We need the piece that takes the heat in a liquid cold plate. A 1,000 W chip, 48 x 40, presses on its underside with 420 N; 1.5 l/min of 25% glycol cools its top. Film and metal together may cost 20 K.

Datum: the face of a recess in the copper body above, against which the piece seats; x runs lengthwise from the centre. The recess is 67 x 61 with R7.5 corners. Inside it a wet room, 59 x 53, R3.5, rises further. A copper sheet closes the room 2.575 above the datum. Coolant comes down through the sheet's slot at x 0, which is 44.5 long across the piece, parts towards both ends, and needs a free gallery at least 4 wide all round.

Pressure reaches 15 bar, and neither floor nor roof can span the room unaided. The chip face must be flat within 0.02. Make 20,000 a year.

Twenty kelvin at 1,000 W means at least 50 W/K. Skived copper fins reach it: 89 of them, 0.15 thick, 2.5 high, at 0.5 pitch. At about 5,000 W/m²K over 18,000 mm² of effective surface they give 90 W/K, or 11 K; the 2 mm floor adds 3 K.

The fins run lengthwise and are 50 long over a width of 44.15, which leaves galleries of 4.5 and 4.4.

The tips are brazed to the sheet, so each fin ties floor to roof at 1.5 x 0.35/0.15 = 3.5 MPa. Channels of 0.35 are wide enough to stay clear of filler.

The rim is cut 0.05 below the fins' root, in one set-up with the tips. The step stops filler from creeping in, and the tips end 2.55 above the rim, 0.025 short of the sheet. The blank, 66.5 x 60.5, has 0.25 play a side. Its underside is skimmed flat after brazing.

The part in FreeCAD (millimetres):

```python
"""Fin base. z 0 is its underside; the brief's datum, the recess face, meets the rim at z = LAND_T, 1.95."""

import FreeCAD as App
import Part
from FreeCAD import Vector

SEAT_L = 67
SEAT_W = 61
SEAT_R = 7.5
PLAY = 0.25  # a side, of the stamped pieces in their seats
FLOOR_T, FIN_T, FIN_H, FIN_L, FINS = 2, 0.15, 2.5, 50, 89
FIN_PITCH = 0.5  # wide enough that the filler at the brazed tips leaves the channels open
FIELD_W = (FINS - 1) * FIN_PITCH + FIN_T
LAND_STEP, STEP_MARGIN = 0.05, 0.3  # the braze land is cut below the fins' root, with their tips; the step stops the filler
LAND_T = FLOOR_T - LAND_STEP
BASE_L, BASE_W, BASE_R = SEAT_L - 2 * PLAY, SEAT_W - 2 * PLAY, SEAT_R - PLAY

step_l = FIN_L + 2 * STEP_MARGIN
step_w = FIELD_W + 2 * STEP_MARGIN
step = Part.makeBox(step_l, step_w, FLOOR_T, Vector(-step_l / 2, -step_w / 2, 0))

base = Part.makeBox(BASE_L, BASE_W, LAND_T, Vector(-BASE_L / 2, -BASE_W / 2, 0))
corners = [e for e in base.Edges if abs(e.tangentAt(e.FirstParameter).z) > 0.99]
base = base.makeFillet(BASE_R, corners)
base = base.fuse(step).removeSplitter()

fins = [
    Part.makeBox(
        FIN_L, FIN_T, FIN_H, Vector(-FIN_L / 2, -FIELD_W / 2 + i * FIN_PITCH, FLOOR_T)
    )
    for i in range(FINS)
]
base = base.multiFuse(fins).removeSplitter()

result = base
Part.show(result)
```
